Each zone of an electric furnace is switched by a thyristor module, which must be cooled without a fan of its own, in a cabinet with a slotted rear cover. Design the heat sink that carries it.

- The module drops about 1.2 V at 10 A, so it gives off 12 W.
- Its metal base is 21 × 93 mm and needs a flat seat on top. Two M5 screws, 80 mm apart on the centre line, go 6 mm into the heat sink.
- Below is a flat steel plate with M4 threads on 92 mm across × 80 mm along, centred under the module. The screws are driven from above.
- Three modules stand side by side at 110 mm pitch. Along the module, 160 mm is free.
- Aim: no more than 40 K above the cabinet's air.

Three go into each furnace, which makes 120 a year.

With 12 W and no fan of its own, surface counts most. An extruded section gives fins at no machining cost, so I saw 110 mm lengths of 6063-T6 profile, then drill and tap them.

The section is a bridge, 80 mm wide and 50 mm high. Its 9 mm top spreads the heat from the narrow module and holds the M5 threads. Six fins, 3 mm thick and 24 mm long, hang beneath it, and end 17 mm above the plate so that air can pass under them.

The outline measures about 680 mm, so the surface is 0.68 × 0.11 = 0.075 m². At 5 W/m²K the rise is 12 / (0.075 × 5) = 32 K. Air moves slowly in such a tunnel, so this has to be tested.

Feet 12 mm wide stand outside the walls, where a screwdriver reaches their 4.5 mm holes from above. They make the part 104 mm wide, which leaves 6 mm to the next one.

The part in CadQuery (millimetres):

```python
"""Heat sink."""

import cadquery as cq

CLEAR = {3: 3.4, 4: 4.5, 5: 5.5, 6: 6.6, 8: 9, 10: 11}
SINK_W, SINK_H, SINK_L, SINK_FOOT_T, SINK_HOLES, THYRISTOR_HOLES = 80, 50, 110, 4, (92, 80), (-40, 40)


def both_sides(half):
    """A line that is symmetric about u = 0, from its second half."""
    return [(-u, v) for u, v in half[::-1]] + half


def heat_sink_section():
    half, base, fin, foot = SINK_W / 2, 9, 3, 12
    fins = [point for x in (6, 17, 28) for point in ((x - fin / 2, SINK_H - base), (x - fin / 2, 17), (x + fin / 2, 17), (x + fin / 2, SINK_H - base))]
    return both_sides([*fins, (half - fin, SINK_H - base), (half - fin, 0), (half + foot, 0), (half + foot, SINK_FOOT_T), (half, SINK_FOOT_T), (half, SINK_H)])


foot_holes = cq.Workplane("XY").rarray(*SINK_HOLES, 2, 2).circle(CLEAR[4] / 2).extrude(SINK_FOOT_T)
thyristor_holes = (
    cq.Workplane("XY", origin=(0, 0, SINK_H))
    .pushPoints([(0, y) for y in THYRISTOR_HOLES])
    .circle(5 / 2)
    .extrude(-10)
)

sink = (
    cq.Workplane("XZ")
    .polyline(heat_sink_section())
    .close()
    .extrude(SINK_L / 2, both=True)
    .cut(foot_holes)
    .cut(thyristor_holes)
)

result = sink
```
